Design the lower housing of a robot mower's rear body, 2,000 a year, for rain and hosing. In mm from the ground under the axle's middle (x back, z up), each wheel drive sits on a face at y ±158, z 162, with a 57 spigot and four 4.8 thread-forming screws 58 x 54 apart. The front deck's pivot block sits at x -38, z 162 on four M5 screws, 34 apart along x and 47 across, and brings 30 N m of pitch. A 62 x 140 x 70 battery enters from below at x 41 to 104, behind a gasketed hatch; a 112 x 158 circuit board lies above it at z 200. Two 5 mm charging studs pass the tail at y ±24, z 176, with a 16 mm key switch at z 141. A 304 wide cover closes on sponge at z 205, with six 4.2 thread-forming screws driven from below, each with an O-ring under its head. An M12 membrane vent passes the floor at x 138, y 50. Two rubber buffers, 8 high with their tops at z 143, stand at x -8, y ±31 and stop the front deck's roll at 12 degrees.

The tub has to be stiff, watertight and full of seats, so it is one moulding in PP-GF30, which takes up little water, with 3 mm walls. The mould parts under the rim's ledge. Slides from four sides form the drive bores, the pivot opening and the tail's holes, so these need no drilling.

The battery bay is a box raised through the floor and closed on top. The pack can be changed without opening the electronics; only an 18 mm hole for its lead goes through.

The pivot's 30 N m over screws 34 mm apart pulls 30,000 / 34 / 2 = 440 N on each. That is much for a bare plastic thread, so the four 12.5 mm posts take heat-set inserts. Ribs tie the posts to each other and to the bay, which spreads the moment beyond the floor.

The cover's screws run up inside six hollow towers that open below. Each tower has a 10.2 mm seat at its top for the cover's boss, with play for the shrinkage of two large mouldings.

CAD program (CadQuery, mm):

```python
"""Rear tub."""

import math
import cadquery as cq

SIDES = (-1, 1)  # left, right
WALL = 3  # tub, chassis and covers
DRAFT = math.tan(math.radians(1.5))
PIN_DRAFT = math.tan(math.radians(0.7))  # bosses, ribs and bores
LEAST_DRAFT = math.tan(math.radians(0.55))
COVE = WALL / 2
AXLE_Z = 162  # rear axle and body pivot; the rear tyre's radius
KING_Y = 176
ROLL = 12
PILOT = {2.9: 2.3, 3.5: 2.8, 4.2: 3.3, 4.8: 3.8}


def both(half):
    """A plan from its left half, which runs from nose to tail."""
    return [*half, *[(x, -y, *r) for x, y, *r in reversed(half) if y]]


def pairs(*spots):
    return [(x, side * y) for x, y in spots for side in SIDES]


def oblong(x0, x1, y0, y1, r=0):
    return [(x0, y0, r), (x1, y0, r), (x1, y1, r), (x0, y1, r)]


def outline(corners, z=0, inset=0):
    """A closed wire through counterclockwise corners (x, y, radius), moved inward by inset."""
    spots = [cq.Vector(x, y, z) for x, y, _ in corners]
    runs = []
    for k, (_, _, r) in enumerate(corners):
        into = (spots[k] - spots[k - 1]).normalized()
        out = (spots[(k + 1) % len(spots)] - spots[k]).normalized()
        turn = into.getAngle(out)
        left = cq.Vector(-into.y - out.y, into.x + out.x, 0).normalized()
        tip = spots[k] + left * (inset / math.cos(turn / 2))
        if r:
            r -= inset
            leg = r * math.tan(turn / 2)
            runs.append((tip - into * leg, tip + left * (r / math.cos(turn / 2) - r), tip + out * leg))
        else:
            runs.append((tip,))
    edges = []
    for run, after in zip(runs, runs[1:] + runs[:1]):
        if len(run) == 3:
            edges.append(cq.Edge.makeThreePointArc(*run))
        edges.append(cq.Edge.makeLine(run[-1], after[0]))
    return cq.Wire.assembleEdges(edges)


def tier(plan, *levels):
    """A drafted body on a plan, through levels (z, inset)."""
    return cq.Solid.makeLoft([outline(plan, z, inset) for z, inset in levels], True)


def drafted(plan, root, tip, slope=DRAFT, inset=0):
    """A plan at the height root, which narrows toward the height tip."""
    return tier(plan, *sorted([(root, inset), (tip, inset + slope * abs(tip - root))]))


def rod(d, z0, z1, at=(0, 0)):
    return cq.Solid.makeCylinder(d / 2, abs(z1 - z0), cq.Vector(*at, min(z0, z1)), cq.Vector(0, 0, 1))


def post(d, tip, root, at=(0, 0), slope=PIN_DRAFT):
    """A boss or a core pin: d across at the height tip, and wider toward its root."""
    high = abs(root - tip)
    return cq.Solid.makeCone(d / 2, d / 2 + slope * high, high, cq.Vector(*at, tip), cq.Vector(0, 0, root - tip))


def rib(a, b, tip, root, thick=1.4):
    """A rib from a to b, thick at its free edge."""
    dx, dy = b[0] - a[0], b[1] - a[1]
    bar = drafted(oblong(0, math.hypot(dx, dy), -thick / 2, thick / 2), tip, root, -PIN_DRAFT)
    return bar.moved(cq.Location(cq.Vector(*a, 0), cq.Vector(0, 0, 1), math.degrees(math.atan2(dy, dx))))


def facing(at, way):
    """A place whose z points along way, forward or back."""
    return cq.Location(cq.Plane(at, (0, 1, 0), way))


def outward(x, y, z, side):
    """A place on one side whose z points away from the middle and whose y points up."""
    return cq.Location(cq.Plane((x, side * y, z), (-side, 0, 0), (0, side, 0)))


def pilot(screw, mouth, end, at=(0, 0)):
    """The hole for a thread-forming screw."""
    return post(PILOT[screw] - 2 * LEAST_DRAFT * abs(end - mouth), end, mouth, at, LEAST_DRAFT)


def eased(body, end, radius):
    """A body with the edges of its lowest (<Z) or highest (>Z) face rounded."""
    return body.fillet(radius, body.faces(end).Edges())


def group(solids):
    return cq.Workplane("XY").newObject(solids)


def join(body, solids):
    """The body with solids added, and a cove along the edges where they meet."""
    old = cq.Compound.makeCompound(body.edges().vals() + [e for s in solids for e in s.Edges()])

    def is_new(edge):
        return old.distance(cq.Vertex.makeVertex(*edge.positionAt(0.4).toTuple())) > 0.001

    return body.union(group(solids)).edges().filter(is_new).fillet(COVE)


RIM_Z = 205  # rear cover's lower edge
REAR_FRONT, REAR_HALF, TAIL_X = -74, 152, 168
REAR_PLAN = both([(REAR_FRONT, -REAR_HALF, 20), (120, -REAR_HALF, 40), (TAIL_X, -70, 80)])
SEAL_GAP = 3.2
LEDGE_Z = RIM_Z - SEAL_GAP
TUB_FLOOR, TUB_INSET = 120, 5
TUB_PART = LEDGE_Z - WALL
BAY_PLAN, BAY_FOOT, BAY_ROOF = oblong(38, 107, -84, 84, 4), 104, 186  # battery bay, open below
PACK = (41.5, 103.5, -81, 59, 110, 180)
PACK_LEAD = (88, 72)
GROMMET_HOLE = 18
HATCH_ENDS, HATCH_SIDES = pairs((48, 93), (96, 93)), pairs((29, 34), (116, 34))
HATCH_SCREWS = HATCH_ENDS + HATCH_SIDES
REAR_TOWERS = [(x, y, z) for x0, y0, z in ((-50, 124, 285), (44, 124, 285), (116, 108, 241)) for x, y in pairs((x0, y0))]
TOWER_STEP = 1.5
TOWER_SEAT, TOWER_HOLE = 10.2, 5  # the room round boss and screw takes up the shrinkage of two large mouldings
MAIN_AT = (78, -15, 200)
MAIN_HOLES = [*pairs((-34, 66), (27, 66)), (0, 0)]
MOUNT_Y, MOUNT_SCREWS = 158, pairs((-29, 27), (29, 27))  # the face that a drive sits on
GEARBOX_FLANGE = 57
REAR_BLOCK_X = -38
BLOCK_SCREWS = pairs((-17, 23.5), (17, 23.5))
INSERTS = {5: (6.4, 9.5), 6: (8, 12.7)}  # heat-set inserts, by their thread: hole and length
PIVOT_SEAT = 23
BOOT_TO = -71
ARM_TIP = (38, 11)
BUFFER_AT, BUFFER_H = pairs((-8, 31)), 8
BUFFER_TOP = AXLE_Z - ARM_TIP[1] * math.cos(math.radians(ROLL)) - ARM_TIP[0] * math.sin(math.radians(ROLL))
GLAND_D, GLAND_DEEP = 8.7, 1.15  # for an O-ring of 5 x 1.5 round a stud or screw
KNOB_Y, KNOB_Z, KNOB_SEAT, KNOB_INSIDE = 24, 176, 168, 158  # charging knobs
KEY_Z, KEY_SEAT = 141, 162.5  # the main switch with its safety key, low on the tail
VENT_AT = (138, 50)
VENT_D = 12
SWITCH_D = 16


def tub_form(t=0):
    body = drafted(REAR_PLAN, TUB_PART + 4 * t, TUB_FLOOR + t, inset=TUB_INSET + t - 4 * t * DRAFT)
    return eased(body, "<Z", 6 - t)


def bay_form(t=0, foot=BAY_FOOT):
    return drafted(BAY_PLAN, foot, BAY_ROOF + t, PIN_DRAFT, -t - PIN_DRAFT * (BAY_FOOT - foot))


def tower(x, y, top, floor, t=0):
    """A hollow screw tower that is open below; t of 2.5 gives its hollow. Beyond KING_Y it would be slimmer, but none of this part's towers stands there."""
    return post((14 if abs(y) > KING_Y else 16) - 2 * t, top + TOWER_STEP - t * 1.8, floor - t, (x, y))


def tower_holes(x, y, top, floor):
    return [tower(x, y, top, floor, 2.5), rod(TOWER_HOLE, top - 5, top + 1, (x, y)), rod(TOWER_SEAT, top, top + 2, (x, y))]


def spots(frame, holes):
    return [(frame[0] + x, frame[1] + y) for x, y in holes]


def insert_hole(size, mouth, end, at=(0, 0)):
    """The seat of a heat-set insert, and under it the core of its boss."""
    d, long = INSERTS[size]
    floor = mouth + math.copysign(long + 1, end - mouth)
    return [post(d, mouth, floor, at, -LEAST_DRAFT), post(d - 0.5 - 2 * LEAST_DRAFT * abs(end - floor), end, floor, at, LEAST_DRAFT)]


def block_posts(x, floor):
    return [post(12.5, AXLE_Z, floor, s) for s in spots((x, 0), BLOCK_SCREWS)]


def block_holes(x, floor):
    return [h for s in spots((x, 0), BLOCK_SCREWS) for h in insert_hole(5, AXLE_Z, floor, s)]


def tub_side_holes():
    """What the four slides of the tub's mould form, by the way they draw."""

    def drive(side):
        holes = [post(GEARBOX_FLANGE + 0.3, -18, 1), *[pilot(4.8, 1, -13, s) for s in MOUNT_SCREWS]]
        return [h.moved(outward(0, MOUNT_Y, AXLE_Z, side)) for h in holes]

    knobs = [
        h.moved(facing((KNOB_SEAT, side * KNOB_Y, KNOB_Z), (1, 0, 0)))
        for side in SIDES
        for h in (rod(5.3, 1, -11), rod(GLAND_D, 1, -GLAND_DEEP))
    ]
    key = rod(SWITCH_D + 0.2, 1, -5.5).moved(facing((KEY_SEAT, 0, KEY_Z), (1, 0, 0)))
    pivot = rod(PIVOT_SEAT + 0.6, 0, 16.5).moved(facing((-80, 0, AXLE_Z), (1, 0, 0)))
    return {"-Y": drive(-1), "+Y": drive(1), "-X": [pivot], "+X": [*knobs, key]}


floor, roof = TUB_FLOOR + WALL - 1, BAY_ROOF + WALL - 1
corner, tail = cq.Vector(*REAR_PLAN[1][:2]), cq.Vector(*REAR_PLAN[2][:2])
along = (tail - corner).normalized()
inward = cq.Vector(-along.y, along.x, 0)
fins = [(corner + (tail - corner) * (k / 11) + inward * 0.5, inward * 7) for k in range(2, 9)]

tub = cq.Workplane(obj=tub_form())
tub = tub.union(group([drafted(REAR_PLAN, TUB_PART, RIM_Z + 2, inset=-3)]))  # ledge and lip
ledge = sorted(tub.faces("|Z").vals(), key=lambda f: f.Center().z)[1]
tub = tub.newObject(ledge.innerWires()[0].Edges()).fillet(COVE)
tub = join(tub, [post(GEARBOX_FLANGE + 9, 0, -13.5).moved(outward(0, MOUNT_Y, AXLE_Z, side)) for side in SIDES])  # mounts of the drives
tub = tub.union(group([
    rib((a.x, side * a.y), (a.x + way.x, side * (a.y + way.y)), TUB_FLOOR + 12, TUB_PART + 1, 1.4)
    for a, way in fins for side in SIDES
]))
for side in SIDES:  # bosses of the drives' screws, seats of the knobs
    tub = tub.union(group([post(9.5, 0, -13.5, s).moved(outward(0, MOUNT_Y, AXLE_Z, side)) for s in MOUNT_SCREWS]))
    tub = tub.union(group([post(14, 0, -7).moved(facing((KNOB_SEAT, side * KNOB_Y, KNOB_Z), (1, 0, 0)))]))
tub = tub.union(group([
    post(32, 0, -4).moved(facing((BOOT_TO, 0, AXLE_Z), (-1, 0, 0))),
    post(24, 0, -3).moved(facing((KEY_SEAT, 0, KEY_Z), (1, 0, 0))),
]))
tub = tub.cut(group([tub_form(WALL), drafted(REAR_PLAN, RIM_Z + 3, LEDGE_Z, inset=-1)]))

tub = join(tub, [bay_form(WALL, TUB_FLOOR + 1), *[tower(*t, TUB_FLOOR + 1) for t in REAR_TOWERS], *block_posts(REAR_BLOCK_X, floor)])
tub = join(tub, [drafted(BAY_PLAN, TUB_FLOOR + 1, BAY_FOOT, PIN_DRAFT, -WALL - 0.3)])
tub = tub.union(group(
    [post(8.4, BAY_FOOT, floor, s) for s in HATCH_SCREWS]
    + [rib((x, y - math.copysign(3, y)), (x, math.copysign(85, y)), BAY_FOOT + 2, floor) for x, y in HATCH_ENDS]
))
tub = tub.union(group([
    rib((x + way * 3, y), (x + way * 8, y), BAY_FOOT + 2, floor)
    for x, y in HATCH_SIDES for way in [1 if x < PACK[0] else -1]
]))
tub = tub.union(group([post(6, MAIN_AT[2], roof, s) for s in spots(MAIN_AT, MAIN_HOLES)]))
tub = tub.union(group([
    rib((REAR_BLOCK_X + x, y - math.copysign(3, y)), (REAR_BLOCK_X + x, 0), AXLE_Z - 18, floor) for x, y in BLOCK_SCREWS
]))
tub = tub.union(group([rib((-67, y), (REAR_BLOCK_X + x, y), AXLE_Z - 3, floor, 1.8) for x, y in BLOCK_SCREWS[2:]]))
tub = tub.union(group([
    rib((REAR_BLOCK_X + x, y), (BAY_PLAN[0][0] - 1, y), BUFFER_TOP - BUFFER_H - 1, floor, 2) for x, y in BLOCK_SCREWS[2:]
]))  # they tie the pivot to the bay
tub = tub.union(group([post(8, BUFFER_TOP - BUFFER_H, floor, s) for s in BUFFER_AT]))
tub = tub.union(group([
    drafted(oblong(KNOB_INSIDE, 161, y - 7, y + 7), KNOB_Z + 8, floor, -0.009) for y in (-KNOB_Y, KNOB_Y)
]))  # seats of the knobs' nuts
tub = tub.union(group([drafted(oblong(KNOB_INSIDE + 0.15, 160.5, -13, 13), KEY_Z + 13, floor, -0.009)]))  # and of the switch's

tub = tub.cut(group([
    eased(bay_form(0, BAY_FOOT - 1), ">Z", COVE),
    rod(GROMMET_HOLE, BAY_ROOF - 1, BAY_ROOF + 4, PACK_LEAD),
    *[h for t in REAR_TOWERS for h in tower_holes(*t, TUB_FLOOR)],
]))
tub = tub.cut(group([
    *[pilot(4.2, BAY_FOOT, TUB_FLOOR, s) for s in HATCH_SCREWS],
    *[pilot(2.9, MAIN_AT[2], roof + 1, s) for s in spots(MAIN_AT, MAIN_HOLES)],
    *block_holes(REAR_BLOCK_X, floor + 1),
    *[pilot(2.9, BUFFER_TOP, floor + 1, s) for s in BUFFER_AT],
    rod(VENT_D + 0.2, TUB_FLOOR - 1, TUB_FLOOR + WALL + 1, VENT_AT),
]))
tub = tub.cut(group([h for holes in tub_side_holes().values() for h in holes]))

result = tub
```
